The work tray of a biosafety cabinet is lifted out for cleaning. It needs a grip at each front corner, so we buy or make 800 a year for 400 cabinets.

- The tray is 1.5 mm stainless sheet with a flat rim. Each grip stands on the rim, 20 mm from the front edge and 20 mm from the side edge, over a 4.5 mm hole.
- An M4 x 8 screw comes up through this hole from below.
- The tray weighs 7 kg. Two hands normally share it, but one grip must bear the whole weight if the other hand slips.
- Users wear gloves, often wet ones, and pull straight up.
- Forearms and sleeves pass over the rim during work.
- Spilt samples, ethanol, rinsed-off bleach and germicidal UV light at 254 nm all reach the grip. It must wipe clean, with no opening on top.

Wet gloves need an edge to pull against, not friction. The knob has a neck of 10 mm and a head of 18, so fingers hook under a lip 4 mm wide all round. The neck rises 10 mm before it flares, to let fingertips in. At 18 mm overall the knob stays low under the user's sleeves, and the head's top edge is bevelled by 1 mm.

The flare between neck and head is a cone, which a cloth can follow; a square step would hold dirt. The M4 thread is blind and comes from below, so the top stays closed.

The thread is 9 mm deep. The screw enters 8 - 1.5 = 6.5 mm and clamps the tray before it runs out of thread. If one knob takes the whole tray in a straight pull, the screw carries 7 x 9.81 = 69 N, or 69 / 8.8 = 8 MPa. But when the other hand slips, the tray swings down and pulls across the knob. With the pull at the middle of the head's rim, 15 mm up, the knob tips about the edge of its foot, 5 mm from the screw's axis. The screw then carries 69 x 15 / 5 = 207 N, or 207 / 8.8 = 24 MPa. Even soft 304 yields only at about 210 MPa, so it holds.

I turn it from 304 bar. UV light would make many plastics brittle, and paint would wear off under the fingers. The shape is round, so one lathe setting makes nearly all of it.

The model, in CadQuery:

```python
"""Tray knob."""

import cadquery as cq

KNOB, KNOB_THREAD = [(0, 0), (5, 0), (5, 10), (9, 13), (9, 17), (8, 18), (0, 18)], 9

knob = cq.Workplane("XZ").polyline(KNOB).close().revolve(360, (0, 0), (0, 1))
knob = knob.cut(cq.Workplane("XY").circle(4 / 2).extrude(KNOB_THREAD))  # M4
knob = knob.cut(cq.Workplane("XY").circle(3.3 / 2).extrude(KNOB_THREAD + 2))

result = knob
```
